Magnetic fluid, held round a turning 25 mm steel shaft, keeps 1 bar of air out of a chamber at 10⁻⁶ Pa and up to 80 °C, and this ring leads a magnet's flux to the fluid. Two rings, bonded to either face of a ring magnet (30 mm bore, 40 mm outside, 3 mm high), make a seal 13 mm high that slides into a 42 mm bore in line with the shaft's bearings; each faces five shaft teeth, 0.4 mm wide at a pitch of 1 mm, which it must not touch, and closes against the bore with an O-ring 39.5 x 1.5 mm. With two seals in a robot and 150 robots a year, 600 are needed.

The ring has to carry flux and stand in vacuum without plating. Annealed 420 does both: it is stainless and magnetically soft enough. It is turned from bar, then ground, since the gap at the shaft depends on bore and outside running true.

The bore is 25.2 mm, so the fluid bridges 0.1 mm to the teeth and no metal rubs. The outside is 41.98 mm in a 42 mm bore. That play can shift the ring by only 0.01 mm, a tenth of the gap.

The height is 5 mm, which covers the five teeth and leaves 3 mm of the seal's 13 for the magnet. In the middle of the outside lies a groove 2 mm wide, with 1.5 mm of metal above and below. Its floor is at 39.8 mm diameter, so the cord is squeezed from 1.5 to 1.1 mm, or by 27%.

The model, in FreeCAD:

```python
"""Shaft pole ring."""

import FreeCAD as App
import Part
from FreeCAD import Vector

SLIP = 0.02
MAIN_SEAL, SHAFT_SEAL = (135, 165, 6), (25, 42, 5)  # track, seat, width of a pole ring
POLE_O_RINGS = {MAIN_SEAL: (161.5, 2), SHAFT_SEAL: (39.5, 1.5)}
POLE_GAP = 0.1


def groove_depth(o_ring):
    return round(0.76 * o_ring[1], 1)


def ring(bore, outside, height):
    return Part.makeCylinder(outside / 2, height).cut(Part.makeCylinder(bore / 2, height))


seal = SHAFT_SEAL

(track, seat, width), o_ring = seal, POLE_O_RINGS[seal]
groove = round(1.35 * o_ring[1], 1)
pole = ring(track + 2 * POLE_GAP, seat - SLIP, width)
pole = pole.cut(
    ring(seat - 2 * groove_depth(o_ring), seat, groove).translated(Vector(0, 0, (width - groove) / 2))
)

result = pole
Part.show(result)
```
